- Turns air pressure into rod force, both ways, in a 12 mm hard anodised bore.
- Datum: the rod's 5.96 mm shoulder, which the piston's front face meets; distances run rearward.
- Rod: a 4.025 mm spigot ends at 6.0. Its end is hollowed 3 mm wide and 1 mm deep. No air may pass along it.
- Stops: drawn in, the bore's closed end is at 6.2. Fully out, a collar's flat face is at 0.
- Air enters the bore through two 1 mm holes: one at 4.2 to 5.2 when drawn in, the other centred on 0 when fully out. Neither may be shut off.
- Seal to carry: double-acting rubber ring, 12 x 8 x 1.4 mm, free height 2.25 mm.
- Must start at 0.7 bar; 170 N at proof pressure; stops take 0.022 J.
- Yearly need: 50,000.

The low starting pressure decides most of this shape. The seal groove is 8 mm across at its floor, so the 2.25 mm seal is squeezed by only 11 % against the bore. A boss on each face meets the stop first and keeps a ring of the face open to the air. The front boss is 8 mm wide and 0.5 mm high. The rear one is 9 mm wide and 2 mm high, so the rear air hole opens into the space round it.

The piston is turned from 6061-T6 bar, with lands, groove and reamed hole cut in one chucking to run true. Two 11.9 mm lands, each about 1 mm long with its chamfer, flank the groove.

The 4 mm hole is a press fit on the spigot, and that fit keeps the two chambers apart. The spigot's hollow end is flared into a 90° countersink, 5.6 mm wide. The rear boss leaves 1.5 mm of metal round its mouth to back the flaring.

The model, in CadQuery:

```python
"""Piston."""

import cadquery as cq

BORE = 12
STROKE = 10  # +1.0 / 0
TRAVEL = STROKE + 0.3  # stop to stop, so that no cylinder falls short of its stroke
EDGE, CHAMFER = 0.2, 0.3  # broken edges; chamfers where one piece enters another
LENGTH = 17 + STROKE
REAR_WALL = 2.5
BORE_DEPTH = LENGTH - REAR_WALL
RING_AT = 1.5
RING_T = 1
NOSE_L = 2
COLLAR_L = 7.5
COLLAR_AT = RING_AT + RING_T - NOSE_L
PISTON_AT = COLLAR_AT + COLLAR_L + TRAVEL
PISTON_L = BORE_DEPTH - PISTON_AT
PISTON_D = BORE - 0.1
FRONT_BOSS_D, FRONT_BOSS_L = 8, 0.5
REAR_BOSS_D, REAR_BOSS_L = 9, 2  # also backs the countersink while the rod is staked
PISTON_GROOVE_D, PISTON_GROOVE_W = 8, 1.6  # for a 12 x 8 piston seal, midway between the lands' ends
PISTON_GROOVE_MID = (FRONT_BOSS_L + PISTON_L - REAR_BOSS_L) / 2  # from the piston's front face
PISTON_HOLE_D = 4  # reamed H7
PISTON_CSK_D = 5.6  # 90 degrees; the rod's lip is staked into it

front, rear = -FRONT_BOSS_L, REAR_BOSS_L - PISTON_L

# disc with a stop boss on each face
disc = (
    cq.Workplane("XY", origin=(0, 0, rear))
    .circle(PISTON_D / 2)
    .extrude(front - rear)
    .faces(">Z").edges().chamfer(EDGE)
    .faces("<Z").edges().chamfer(CHAMFER)  # lead-in for bore
)
front_boss = (
    cq.Workplane("XY", origin=(0, 0, front))
    .circle(FRONT_BOSS_D / 2)
    .extrude(FRONT_BOSS_L)
    .faces(">Z").edges().chamfer(EDGE)
)
rear_boss = (
    cq.Workplane("XY", origin=(0, 0, -PISTON_L))
    .circle(REAR_BOSS_D / 2)
    .extrude(REAR_BOSS_L)
    .faces("<Z").edges().chamfer(EDGE)
)

# seal groove
groove = (
    cq.Workplane("XY", origin=(0, 0, -PISTON_GROOVE_MID))
    .circle(BORE / 2)
    .circle(PISTON_GROOVE_D / 2)
    .extrude(PISTON_GROOVE_W / 2, both=True)
)

result = (
    disc.union(front_boss)
    .union(rear_boss)
    .faces("<Z").workplane(origin=(0, 0, -PISTON_L))
    .cskHole(PISTON_HOLE_D, PISTON_CSK_D, 90)
    .faces(">Z").edges(cq.selectors.RadiusNthSelector(0)).chamfer(CHAMFER)  # lead-in for spigot
    .cut(groove)
)
```
